- Closes a small gearbox and carries the wheel's outer bearing.
- Datum: output axis at x = y = 0; height from the parting, in mm.
- Output shaft: 6.5 mm journal from height 8.0 to 10.5, 9 mm thrust collar below; 39 N sideways at rest, light load at 110 rpm.
- Fixed 2 mm pin at x = 11 ends at height 9.7; the gear on it ends at 7.9.
- Other half: 1.5 mm pegs, 2 high, at (−8.8, ±8.7) and (23.8, ±9.3); pilot holes for 1.8 × 14 tapping screws, heads 3.4 across, at (23.2, ±6.2); 2.8 mm mounting holes at (20.6, ±8.75), which run on through this half.
- Motor: along x on the parting face, front at x = 25.7, 20.1 across, 15.1 over flats, bush 6.15 × 1.6.
- A 0.9 elastic strap, window 4 × 6, pulls towards +x from x = 32.2.
- Gears sweep radius 9.2 at x = 0, 8.0 at x = 11. Tape flat: y = ±11.2.
- Wheel: from height 14.4.
- Needed: 200,000 a year.

The journal's load decides the bearing. A 6.7 mm hole in the 1.2 mm wall leaves 0.9 mm of straight bore behind its lead-in, so the pressure is 39 / (6.5 × 0.9) = 6.7 MPa. ABS can take that at rest, and the running load is light, so no bush is needed. The wall's inner face at height 8.1 leaves the collar 0.1 mm.

The pin ends above the shell's outer face at 9.3, so a 4.2 mm nub covers it up to 11.2. That is still 3.2 mm short of the wheel. Inside it, a hexagonal seat 1.95 mm across flats crushes on the pin, with 0.4 mm spare beyond its end.

The shell is injection moulded with 0.6° draft. Screw heads sit in 1.2 mm recesses, and tapered holes receive the pegs. Half of the motor's socket and a hooked lug for the strap are moulded on, with an opening under the hook in place of a slide.

The part in CadQuery (millimetres):

```python
"""Outer shell."""

import math
import cadquery as cq

DRAFT = 0.6
SLOPE = math.tan(math.radians(DRAFT))
SIDES = (-1, 1)  # the signs of y in a mirrored pair
BOX_REAR, BOX_FRONT, BOX_H, BOX_HALF, BOX_R, WALL = -11.3, 25.7, 22.4, 9.3, 4, 1.2
SOCKET_END, SOCKET_R, SOCKET_HALF, SOCKET_PLAY = 37.5, 11.15, 8.7, 0.1
PIN_PITCH, PIN_D, PIN_L, PIN_FOOT, PIN_END_ROOM = 11, 2, 18, -8.3, 0.4
PIN_SEAT = 1.95  # across the flats of a hexagon, which crush and centre the pin
NUB_D, NUB_H = 4.2, 1.9
PIT_D, PIT_DEPTH, PIT_AT, FRONT_R = 1.6, 0.2, (8, 9.4), 0.6
MOUNT_AT, MOUNT_D = (20.6, 8.75), 2.8
SCREW_AT, SCREW_SINK, SCREW_BOSS_D = (23.2, 6.2), 1.2, 4.4
SHELL_SCREW = (1.8, 14, 3.4, 1.5)
PEGS_AT = ((-8.8, 8.7), (23.8, 9.3))
PEG_D = 1.5
PEG_BOSS_D = 3.6
LUG_X, LUG_L, LUG_W, LUG_H, HOOK_L, HOOK_T = 32.2, 2.6, 5, 2.2, 1.4, 1
JOURNAL_D = 6.5
JOURNAL_PLAY = 0.2
LEAD_IN = 0.3
MOTOR_D = 20.1
MOTOR_FLATS = 15.1
BUSH_D = 6.15


def level(z):
    return cq.Workplane("XY", origin=(0, 0, z))


def both(at):
    return [(at[0], s * at[1]) for s in SIDES]


def cones(points, r_low, r_top, height):
    """Upright cones that stand on z = 0."""
    cone = cq.Solid.makeCone(r_low, r_top, height)
    return level(0).pushPoints(points).eachpoint(lambda loc: cone.moved(loc), True)


def box_outline(inset):
    s = (
        cq.Sketch()
        .push([((BOX_REAR + BOX_FRONT) / 2, 0)])
        .rect(BOX_FRONT - BOX_REAR - 2 * inset, BOX_H - 2 * inset)
        .reset()
        .vertices("<X")
        .fillet(BOX_R - inset)
        .reset()
    )
    if inset < FRONT_R:
        s = s.vertices(">X").fillet(FRONT_R - inset).reset()
    return s


def socket_form(d, half, start, end, lean):
    """Half of a flatted cylinder along x; lean: the draft of its two ends."""
    cylinder = cq.Workplane("YZ", origin=(start - 1, 0, 0)).circle(d / 2).extrude(end - start + 2)
    return (
        cq.Workplane("XZ")
        .polyline([(start, 0), (end, 0), (end - half * lean, half), (start + half * lean, half)])
        .close()
        .extrude(d, both=True)
        .intersect(cylinder)
    )


def gear_room(column_d):
    """The hollow of a shell, less the columns in its corners."""
    room = (
        level(0)
        .placeSketch(box_outline(WALL))
        .extrude(BOX_HALF - WALL, taper=DRAFT)
        .faces(">Z")
        .edges()
        .fillet(0.3)
    )
    for at, d in ((MOUNT_AT, MOUNT_D + 2), (SCREW_AT, SCREW_BOSS_D), *zip(PEGS_AT, (column_d, PEG_BOSS_D))):
        room = room.cut(cones(both(at), d / 2, d / 2 + BOX_HALF * SLOPE, BOX_HALF))
    return cq.Workplane(obj=max(room.solids().vals(), key=lambda s: s.Volume()))


def motor_room():
    bush = cq.Workplane("YZ", origin=(BOX_FRONT - 2.5, 0, 0)).circle((BUSH_D + SOCKET_PLAY) / 2).extrude(3)
    return socket_form(
        MOTOR_D + 2 * SOCKET_PLAY, MOTOR_FLATS / 2 + SOCKET_PLAY, BOX_FRONT - 0.1, SOCKET_END + 1, SLOPE
    ).union(bush)


def hook_window():
    """The opening under the strap's hook, through which the core forms it."""
    length = HOOK_L + 0.4
    return (
        level(0)
        .center(LUG_X - length / 2, 0)
        .rect(length, LUG_W + 0.4)
        .extrude(SOCKET_HALF + LUG_H - HOOK_T)
    )


def shell(column_d):
    top = SOCKET_HALF + LUG_H
    lug = (
        cq.Workplane("XZ")
        .polyline([
            (LUG_X - HOOK_L, SOCKET_HALF),
            (LUG_X + LUG_L, SOCKET_HALF),
            (LUG_X + LUG_L - 0.8, top),
            (LUG_X - HOOK_L, top),
        ])
        .close()
        .extrude(LUG_W / 2, both=True)
        .edges("|Y")
        .edges(">Z")
        .edges(">X")
        .fillet(1)
    )
    return (
        level(0)
        .placeSketch(box_outline(0))
        .extrude(BOX_HALF, taper=DRAFT)
        .faces(">Z")
        .edges()
        .fillet(0.4)
        .union(socket_form(2 * SOCKET_R, SOCKET_HALF, BOX_FRONT - 0.6, SOCKET_END, SLOPE))
        .union(lug)
        .cut(gear_room(column_d))
        .cut(motor_room())
        .cut(hook_window())
        .cut(cones(both(MOUNT_AT), MOUNT_D / 2, MOUNT_D / 2 - BOX_HALF * SLOPE, BOX_HALF))
        .cut(level(BOX_HALF).pushPoints(both(PEGS_AT[0])).circle(PIT_D / 2).extrude(-PIT_DEPTH))
    )


def lead_in(d):
    """The chamfer at the mouth of a bore that runs up from z = 0."""
    return cones([(0, 0)], d / 2 + LEAD_IN, d / 2 - 0.2, LEAD_IN + 0.2)


def pin_seat(depth):
    return level(0).polygon(6, PIN_SEAT / math.cos(math.pi / 6)).extrude(depth).union(lead_in(PIN_D))


nub = (
    level(BOX_HALF)
    .center(PIN_PITCH, 0)
    .circle(NUB_D / 2)
    .extrude(NUB_H)
    .faces(">Z")
    .edges()
    .fillet(0.5)
)

result = (
    shell(PEG_BOSS_D)
    .union(nub)
    .cut(level(BOX_HALF + NUB_H).center(PIN_PITCH, 0).circle(PIT_D / 2).extrude(-PIT_DEPTH))
    .cut(level(BOX_HALF).pushPoints(both(PIT_AT)).circle(PIT_D / 2).extrude(-PIT_DEPTH))
    .cut(
        pin_seat(PIN_FOOT + PIN_L + PIN_END_ROOM - BOX_HALF + WALL)
        .translate((PIN_PITCH, 0, BOX_HALF - WALL))
    )
    .cut(level(0).circle((JOURNAL_D + JOURNAL_PLAY) / 2).extrude(BOX_HALF + 1))
    .cut(lead_in(JOURNAL_D + JOURNAL_PLAY).translate((0, 0, BOX_HALF - WALL)))
    .cut(level(BOX_HALF).pushPoints(both(SCREW_AT)).circle(SHELL_SCREW[2] / 2 + 0.1).extrude(-SCREW_SINK))
    .cut(cones(both(SCREW_AT), SHELL_SCREW[0] / 2 + 0.18, SHELL_SCREW[0] / 2 + 0.08, BOX_HALF))
    .cut(cones([q for at in PEGS_AT for q in both(at)], PEG_D / 2 + 0.08, PEG_D / 2, BOX_HALF - WALL - 0.3))
)
```
